The rear wall of a wet booth is closed outside with 3 mm steel sheet. Above the middle, the sheet spans 754 mm from one cross beam to the next, and it would drum and dent. Design a stiffener that backs it there.

It runs level between a 200 mm square steel post and the wall's end plate, whose facing sides are 1350 mm apart. The sheet's inner face is the datum. The post reaches 200 mm inward from it, and its corners are rounded to a radius of 25; the stiffener should not stand further in. Its centre is 2375 above the floor.

Assume somebody leans on the sheet with 500 N halfway along. All neighbours are mild steel and get painted together. We need 40 a year, two for each booth.

A straight stiffener between two steel faces can be a length of stock tube. I saw 80 x 60 x 4 box section in S235 to 1346, square at both ends, shut the end at the post with a 4 mm plate, and weld the rib to the post and the end plate. A closed section has no channel of its own that would hold wet fibres, and it takes the same paint as its neighbours. Its rounded corners do leave a groove 8 mm wide and deep along the sheet, above and below; fill both with sealant after painting.

The post alone would not close the tube's end. The post's corner falls away over the 25 mm next to the sheet, which leaves a gap of 11 mm at the tube's hollow and 25 at the sheet, and water and fibres would get in. The plate therefore has the tube's full outline, and is welded to it all round and ground flush; together they are 1350 long. The plate is welded to the post where it meets the flat, over 55 of its 80 mm. Leave the wedge between plate, post and sheet free of sealant: it is open above and below, and water runs out.

The 80 side stands square to the sheet, because that is the way it bends. The 60 side lies flat against the sheet. With 500 N in the middle the stress is 500 × 1350 / 4 / 22,000 mm³ = 8 MPa, and the rib gives about 0.1 mm. Strength therefore does not decide the section; a lighter one would also hold. The rib takes up 80 of the 200 mm allowed.

The part in CadQuery (millimetres):

```python
"""Wall rib. x runs along the tube's axis from the post to the end plate, and z points up; the sheet's inner face lies at y = 40."""

import cadquery as cq

AHEAD = "YZ"  # sketches in y and z; its offsets count along x
WIDTH = 4600
REAR_POST = (400, 300, 8)
STUD = (200, 200, 12.5)
REAR_SPAN = WIDTH - 2 * REAR_POST[0]
WALL_RIB = (80, 60, 4)
RIB_END_T = 4  # the plate that shuts the tube at the post, whose rounded corner would leave it open
SPLICE_T = 10
REAR_BEAM_L = REAR_SPAN - 2 * SPLICE_T
STUD_Y = 440

size = WALL_RIB
length = (REAR_BEAM_L - STUD[0]) / 2 - STUD_Y

tube = (
    cq.Workplane(AHEAD)
    .rect(size[0], size[1])
    .extrude(length)
    .edges("|X")
    .fillet(2 * size[2])
)

# the end plate of the tube, within the length
bore = (
    cq.Workplane(AHEAD)
    .workplane(offset=RIB_END_T)
    .rect(size[0] - 2 * size[2], size[1] - 2 * size[2])
    .extrude(length - RIB_END_T)
    .edges("|X")
    .fillet(size[2])
)

result = tube.cut(bore)
```
